Design the load surface of a small tracked carrier for rental, 200 a year. It covers a welded frame measuring 1,300 x 800 mm outside, made of members 30 mm wide round the edge and three more across it, centred at -350, 42 and 350 mm along the length from the middle. It must come off for service. The frame has ten M6 threads: four along each long side, 385 mm from the centreline, at 212 and 635 mm either side of the middle, and one at the middle of each end, 635 mm out. The frame may move by a millimetre when it is welded. The load is 300 kg, spread out; the surface gets wet, scraped and hosed.

A flat sheet of 2 mm S235 does it, laser-cut in one go and painted. The widest unsupported field is 362 mm, between the members at -350 and 42. Spread over the deck, 300 kg is 2.8 kPa, which bends a simply supported strip of that span to about 70 MPa. A 1 mm sheet would see four times that and yield; 3 mm would add 8 kg.

The outline follows the frame, with 2 mm corner radii. The ten holes are 8 mm for M6 screws, so each has 1 mm of play all round for the frame's movement, and a flanged head still covers them.

The sheet has no folds, so it can be replaced from a plain blank when it is worn. The screw heads stand proud along its edges, outside a clear field of 1,256 x 756 mm.

The model, in CadQuery:

```python
"""Deck sheet."""

import cadquery as cq

SIDES = (1, -1)  # left, right
DECK_L = 1300
DECK_W = 800
DECK_T = 2
DECK_TUBE = dict(w=30, h=30, wall=2, r=3)
BORDER_X, BORDER_Y = (DECK_L - DECK_TUBE["w"]) / 2, (DECK_W - DECK_TUBE["w"]) / 2
DECK_SCREW_XS = [BORDER_X * k / 3 for k in (-3, -1, 1, 3)]
DECK_SCREWS = [(x, side * BORDER_Y) for side in SIDES for x in DECK_SCREW_XS] + [(-BORDER_X, 0), (BORDER_X, 0)]
M6_LOOSE = 8  # under a flange screw; takes up what the frame moves in welding

sheet = (
    cq.Workplane("XY")
    .box(DECK_L, DECK_W, DECK_T, centered=(True, True, False))
    .edges("|Z")
    .fillet(2)
    .cut(cq.Workplane("XY").pushPoints(DECK_SCREWS).circle(M6_LOOSE / 2).extrude(DECK_T))
)

result = sheet
```
